- Front half of a 40 mm dual-rotor fan's body; carries one motor and guides the air.
- Datum: joint face z = 0, fan axis; angles anticlockwise seen from the mouth.
- Server bay: 40 mm square, mouth face at z = 28. Four 3.5 mm holes on a 32 mm square, M3 nuts behind.
- Rear half: its three struts meet z = 0 at 30, 150 and 270°. Sockets 2.0 mm, 1.6 deep, at (17.6, 11.2) and (-11.2, -17.6). Four 2.6 mm push rivets on the 32 mm square; 2.5 mm of grip here.
- Bearing tube: 6.2 mm, from z = 2 up; collar 7 mm, z = 2.6 to 3.8.
- Shaft: ends below the tube at z = 0.6. Its 4 mm clip turns with it at z = 1.4 to 1.8, and is pushed on sideways from 330°.
- Circuit board: 21.6 mm, underside z = 5, 1.8 mm keyway at 320°. Pins project 0.5 mm below it at radius 4.4, 240 and 330°.
- Three 1.2 mm leads leave at 150°.
- Impeller: radius 18.3, z = 8 to 26.3, 15,000 rpm; 20 N push on the tube.
- Air of -10 to 70 °C, UL 94 V-0. 500,000 a year.

The frame must hold the motor stiffly in the air stream and still leave a mould. I use PBT-GF30 V0, injection moulded round the bearing tube, whose collar is locked in the base.

The bore starts at 18.65 mm radius and opens outward by 0.6°, so the core draws toward the mouth and the blade tips clear by about 0.45 mm or more. Slides form the outside between the flanges.

Three struts, 4.7 mm deep, meet those of the rear half. They run to the central boss at full depth, because a motor on a thin floor would rock near its running speed. The base is cored out between these ribs.

The strut at 150° has a groove 1.4 mm wide and 3.8 mm deep for the leads, with four pairs of gripping ribs. It forks round the window where the leads drop from the board. The boss carries the board and is relieved under the pins; a 1.4 mm lug enters the keyway. Two 1.8 mm pegs locate the rear half.

CAD program (FreeCAD, mm):

```python
"""Inlet frame."""

from math import radians, sqrt, tan, cos, sin
import FreeCAD as App
import Part
from FreeCAD import Vector

DRAFT = 0.6
SLOPE = tan(radians(DRAFT))
SIZE, LENGTH, CORNER_R = 40, 28, 3
HOLE_PITCH, HOLE_D, HOLE_BOSS_D, HOLE_BOSS_DRAFT = 32, 3.5, 5.2, 8
NUT_SEAT = 5.6  # across flats, behind each hole: takes an ISO 4032 M3 nut, a screw's head or a push pin
FLANGE, JOINT_FLANGE = 4, 2.5
BARREL_R, PAD_W, PAD_SIZE = 20, 12, 39.7
RIDGE_AT, RIDGE_L, RIDGE_H, RIDGE_LUG = 15.5, 2.5, 0.6, 2.5
BORE_R = 18.65
BELL_Z, BELL_R, BELL_CURVE = 23.5, 23.7, 7
MOUTH = 38.1  # leaves a rim thick enough to fill
BELL_BACK_Z, BELL_BACK_R = 21, 21.7
HAUNCH_Z, HAUNCH_R = 5.5, 21.3
MOUTH_CORNER = [(MOUTH / 2, 3.5), (16, 11), (10.3, MOUTH / 2)]
LEAD_WINDOW = [(19, 7.2), (19, 13.7), (16.8, 11.4)]  # takes one motor's three leads side by side
SLIT_AT, SLIT_W = 11.5, 1.1
ARROW = [(1, -0.4), (4, -0.4), (4, -1.1), (6, 0), (4, 1.1), (4, 0.4), (1, 0.4)]
ARROWS_AT, ARROW_DEPTH = (2, PAD_SIZE / 2, 21), 0.15  # the ways of air and rotor, sunk in the inlet's top pad
BASE_R, BASE_H, RIM_WALL, FLOOR_Z, FLOOR, BOSS_R = 11, 4.7, 1.1, 2, 1.2, 4.7  # motor base
RELIEF_W, RELIEF_DEPTH = 2.2, 0.8  # in the boss, under the terminal pins' solder
STRUTS, STRUT_W, LEAD_STRUT_W, LEAD_ANGLE = 3, 2.4, 3.4, 30
FORK_T, CLIP_ROOM = 1.5, 7.2  # the lead strut's two ribs, and the room that all ribs leave round the shaft's clip
GROOVE_W, GROOVE_H, DROP_R, DROP_W = 1.4, 3.8, 6.3, 6.4  # the leads' way through base and strut
GRIP_AT, GRIPS, GRIP_PITCH, GRIP_W, GRIP_RIB_R = 16.5, 4, 2, 1, 0.6  # pairs of ribs that bite the leads and take a pull off their solder
KEY_W, KEY_R, KEY_ANGLE = 1.4, 10, 170  # lug that sets the stator's angle
PEGS, PEG_D, PEG_L = [(-17.6, 11.2), (11.2, -17.6)], 1.8, 1.4  # register between the frames
RIVET_HOLE_D = 2.7
RIVET_HEAD_D = 5
TUBE_D = 6.2
COLLAR_D, COLLAR_AT, COLLAR_L = 7, 0.6, 1.2
BOARD_Z = 5
BOARD_T = 0.8
POLES = 4
STATOR_ANGLE = 135
PIN_R = 4.4
SLOT_ANGLE = 180 / POLES
PIN_ANGLES = (-SLOT_ANGLE, SLOT_ANGLE)

Z_AXIS = Vector(0, 0, 1)


def revolved(*points):
    """The solid swept by an (r, z) outline about z."""
    corners = [Vector(r, 0, z) for r, z in points]
    return Part.Face(Part.makePolygon(corners + corners[:1])).revolve(Vector(), Z_AXIS, 360)


def turned(body, angle):
    """The body turned about z."""
    return body.rotated(Vector(), Z_AXIS, angle)


def mirrored(points):
    """The outline on the other side of x = 0, still counterclockwise."""
    return [(-x, y) for x, y in reversed(points)]


def polygon(points):
    """The closed wire through the points on z = 0."""
    corners = [Vector(x, y, 0) for x, y in points]
    return Part.makePolygon(corners + corners[:1])


def prism(points, z, height):
    """The straight prism on an outline at z."""
    return Part.Face(polygon(points)).extrude(Vector(0, 0, height)).translated(Vector(0, 0, z))


def drafted(points, z, height, draft=DRAFT):
    """The prism on an outline at z, its sides leaning in by the draft towards z + height."""
    start = polygon(points)
    end = start.makeOffset2D(-abs(height) * tan(radians(draft)), join=2).Wires[0]
    end = end.translated(Vector(0, 0, height))
    return Part.makeLoft([start, end], True).translated(Vector(0, 0, z))


def strip(start, end, width, y=0):
    """The outline of a rectangle along x."""
    return [(start, y - width / 2), (end, y - width / 2), (end, y + width / 2), (start, y + width / 2)]


def bar(width, height, angle, start, end):
    """A bar along x on z = 0, with sides that lean in at the angle."""
    top = width / 2 - height / tan(radians(angle))
    section = [(-width / 2, 0), (width / 2, 0), (top, height), (-top, height)]
    corners = [Vector(start, y, z) for y, z in section]
    return Part.Face(Part.makePolygon(corners + corners[:1])).extrude(Vector(end - start, 0, 0))


def at_holes(body):
    """Copies of the body at the four mounting holes."""
    half = HOLE_PITCH / 2
    return Part.makeCompound(
        [body.translated(Vector(x, y, 0)) for x in (-half, half) for y in (-half, half)]
    )


def air_passage():
    """The bore and its bell mouth, which the flange's rim and four bosses cut short."""
    half = MOUTH / 2
    throat, lip = Vector(BORE_R + SLOPE * BELL_Z, 0, BELL_Z), Vector(BELL_R, 0, LENGTH)
    chord = lip - throat
    sag = BELL_CURVE - sqrt(BELL_CURVE**2 - (chord.Length / 2) ** 2)
    middle = (throat + lip) * 0.5 + Vector(-chord.z, 0, chord.x) * (sag / chord.Length)
    bell = Part.Arc(throat, middle, lip).toShape()
    sides = Part.makePolygon([lip, Vector(0, 0, LENGTH), Vector(0, 0, 0), Vector(BORE_R, 0, 0), throat])
    air = Part.Face(Part.Wire([sides, bell])).revolve(Vector(), Z_AXIS, 360)

    outline = [(half, -half), *MOUTH_CORNER, (-half, half), (-half, -half)]
    air = air.common(drafted(mirrored(outline), LENGTH, -LENGTH))
    boss_r = HOLE_BOSS_D / 2
    foot_r = boss_r + (LENGTH - BELL_Z) * tan(radians(HOLE_BOSS_DRAFT))
    boss = Part.makeCone(foot_r, boss_r, LENGTH - BELL_Z, Vector(0, 0, BELL_Z))
    return air.cut(at_holes(boss))


def motor_base():
    """Base, boss and struts, with the lead strut along x. The board stands clear of the floor, open to the air."""
    # Every strut reaches the boss at its full depth, so that the motor's rocking resonance lies above its speed
    rim, floor_top, lean = BASE_R - RIM_WALL, FLOOR_Z + FLOOR, SLOPE * BASE_H
    collar = FLOOR_Z + COLLAR_AT
    base = revolved(
        (TUBE_D / 2, 0), (BASE_R + lean, 0), (BASE_R, floor_top),
        (BOSS_R + lean, floor_top), (BOSS_R, BOARD_Z), (TUBE_D / 2, BOARD_Z), (TUBE_D / 2, collar + COLLAR_L),
        (COLLAR_D / 2, collar + COLLAR_L), (COLLAR_D / 2, collar), (TUBE_D / 2, collar),
    )
    for k in range(STRUTS):  # the plain struts run on to the boss as ribs
        start = BOSS_R - 0.5 if k else BASE_R - 0.6
        strut = bar(STRUT_W if k else LEAD_STRUT_W, BASE_H, 88, start, BORE_R + 0.5)
        base = base.fuse(turned(strut, k * 360 / STRUTS))

    # the lead strut forks round the leads' window
    rise = SLOPE * (BASE_H - floor_top)
    fork = revolved(
        (CLIP_ROOM / 2, floor_top), (BASE_R, floor_top), (BASE_R - rise, BASE_H), (CLIP_ROOM / 2 + rise, BASE_H)
    ).common(drafted(strip(0, 2 * BASE_R, DROP_W + 2 * FORK_T), floor_top, BASE_H - floor_top))
    base = base.fuse(fork)

    # cored out under the floor, between the ribs
    core_r, spread = rim - lean, SLOPE * FLOOR_Z
    core = Part.makeCone(core_r + spread, core_r, FLOOR_Z)
    for k in range(1, STRUTS):
        core = core.cut(turned(drafted(strip(0, BASE_R, STRUT_W), FLOOR_Z, -FLOOR_Z), k * 360 / STRUTS))
    for side in (-1, 1):  # the fork's ribs run into the other two
        rib = strip(-FORK_T, BASE_R, FORK_T, side * (DROP_W + FORK_T) / 2)
        core = core.cut(drafted(rib, FLOOR_Z, -FLOOR_Z))
    core = core.fuse(Part.makeCone(CLIP_ROOM / 2 + spread, CLIP_ROOM / 2, FLOOR_Z))
    base = base.cut(core)

    relief = Part.makeBox(
        PIN_R, RELIEF_W, 2 * RELIEF_DEPTH, Vector(PIN_R / 2, -RELIEF_W / 2, BOARD_Z - RELIEF_DEPTH)
    )
    for angle in PIN_ANGLES:
        base = base.cut(turned(relief, STATOR_ANGLE + angle))
    key = Part.makeBox(0.9, KEY_W, BOARD_Z + BOARD_T - floor_top, Vector(KEY_R, -KEY_W / 2, floor_top))
    base = base.fuse(turned(key, KEY_ANGLE))

    drop_r, depth = rim - 0.2, BASE_H - FLOOR_Z
    drop = Part.makeCone(drop_r, drop_r + SLOPE * depth, depth, Vector(0, 0, FLOOR_Z))
    drop = drop.common(drafted(strip(DROP_R, DROP_R + BASE_R, DROP_W), FLOOR_Z, depth, -DRAFT))
    return base.cut(drop)


def lead_groove():
    start = DROP_R + 1
    groove = bar(GROOVE_W + 0.1, GROOVE_H, 89.2, start, start + SIZE / 2)
    ribs = []
    for k in range(GRIPS):
        x = GRIP_AT + (k - (GRIPS - 1) / 2) * GRIP_PITCH
        for side in (-1, 1):
            y = side * (GRIP_W / 2 + GRIP_RIB_R)
            ribs.append(Part.makeCone(GRIP_RIB_R, GRIP_RIB_R + 0.05, GROOVE_H, Vector(x, y, 0)))
    return groove.cut(Part.makeCompound(ribs))


def joint_window():
    """Where the groove ends: the leads can turn here and run along the barrel, inside the fan's square."""
    return drafted(mirrored(LEAD_WINDOW), 0, JOINT_FLANGE)


def flange_holes():
    """Mounting holes, and the lead window with its slit, in the outer flange."""
    back, slit_x = LENGTH - FLANGE, 0.5 - SIZE / 2
    window = drafted(mirrored(LEAD_WINDOW), back, FLANGE, -DRAFT)
    slit = drafted(strip(slit_x - 1, slit_x + 1, SLIT_W, SLIT_AT), back, FLANGE, -DRAFT)
    holes = at_holes(Part.makeCylinder(HOLE_D / 2, FLANGE, Vector(0, 0, back)))
    return window.fuse(slit).fuse(holes)


def rounded_square(size, height):
    box = Part.makeBox(size, size, height, Vector(-size / 2, -size / 2, 0))
    return box.makeFillet(CORNER_R, [edge for edge in box.Edges if edge.BoundBox.ZLength > height / 2])


def frame_outside():
    """Flanges, barrel, pads and ridge, still solid. The ridge's step faces the inlet on both frames."""
    back, far = LENGTH - FLANGE, SIZE * 0.75
    step = RIDGE_AT
    foot = step - RIDGE_L
    ridge = [(BARREL_R, foot), (BARREL_R + RIDGE_H, step), (BARREL_R, step)]
    body = revolved(
        (0, 0), (far, 0), (far, JOINT_FLANGE - SLOPE * (far - HAUNCH_R)), (HAUNCH_R, JOINT_FLANGE),
        (BARREL_R, HAUNCH_Z), *ridge, (BARREL_R, BELL_BACK_Z), (BELL_BACK_R, back), (0, back),
    )
    # room for the rivets' spread legs; their heads lie on the rear half
    room = Part.makeCylinder(RIVET_HEAD_D / 2 + 0.1, HAUNCH_Z - JOINT_FLANGE, Vector(0, 0, JOINT_FLANGE))
    body = body.cut(at_holes(room))
    pads = Part.makeBox(SIZE, PAD_W, back, Vector(-SIZE / 2, -PAD_W / 2, 0)).fuse(
        Part.makeBox(PAD_W, SIZE, back, Vector(-PAD_W / 2, -SIZE / 2, 0))
    )
    lug = Part.makeBox(2.4, 2 * RIDGE_LUG, RIDGE_L, Vector(-SIZE / 2, PAD_W / 2 - RIDGE_LUG, foot))
    body = body.fuse(pads).fuse(lug).common(rounded_square(PAD_SIZE, back))

    nut_r = NUT_SEAT / 2 / cos(radians(30))
    hexagon = [(nut_r * cos(radians(a)), nut_r * sin(radians(a))) for a in range(30, 390, 60)]
    nut = prism(hexagon, BELL_BACK_Z, back - BELL_BACK_Z).translated(Vector(HOLE_PITCH / sqrt(2), 0, 0))
    for angle in (45, 135, 225, 315):
        body = body.cut(turned(nut, angle))

    low, high, apex = LEAD_WINDOW
    outline = [low, (SIZE / 2 + 1, low[1]), (2 * high[0] - apex[0], 2 * high[1] - apex[1]), apex]
    for start, end in ((JOINT_FLANGE, HAUNCH_Z), (BELL_BACK_Z, back)):  # the lead windows run out through haunch and bell
        body = body.cut(prism(mirrored(outline), start, end - start))

    normal = Vector(0, 1, 0)
    for way in (Vector(0, 0, -1), Vector(-1, 0, 0)):
        arrow = drafted(ARROW, 0, -ARROW_DEPTH, 46)
        arrow.Placement = App.Placement(
            Vector(*ARROWS_AT), App.Rotation(way, normal.cross(way), normal, "ZXY")
        )
        body = body.cut(arrow)
    body = body.fuse(rounded_square(SIZE, FLANGE).translated(Vector(0, 0, back)))
    return body.cut(revolved((BELL_BACK_R, back), (far, back), (far, back + SLOPE * (far - BELL_BACK_R))))


turn = 180 - LEAD_ANGLE  # the label side lies at x = -20
part = (
    frame_outside()
    .cut(air_passage())
    .cut(flange_holes())
    .cut(joint_window())
    .fuse(turned(motor_base(), turn))
    .cut(turned(lead_groove(), turn))
)
part = part.cut(at_holes(Part.makeCylinder(RIVET_HOLE_D / 2, 2 * JOINT_FLANGE, Vector(0, 0, -JOINT_FLANGE))))
for x, y in PEGS:
    part = part.fuse(Part.makeCone(PEG_D / 2 - 0.2, PEG_D / 2, PEG_L, Vector(-x, y, -PEG_L)))

result = part.removeSplitter()
Part.show(result)
```
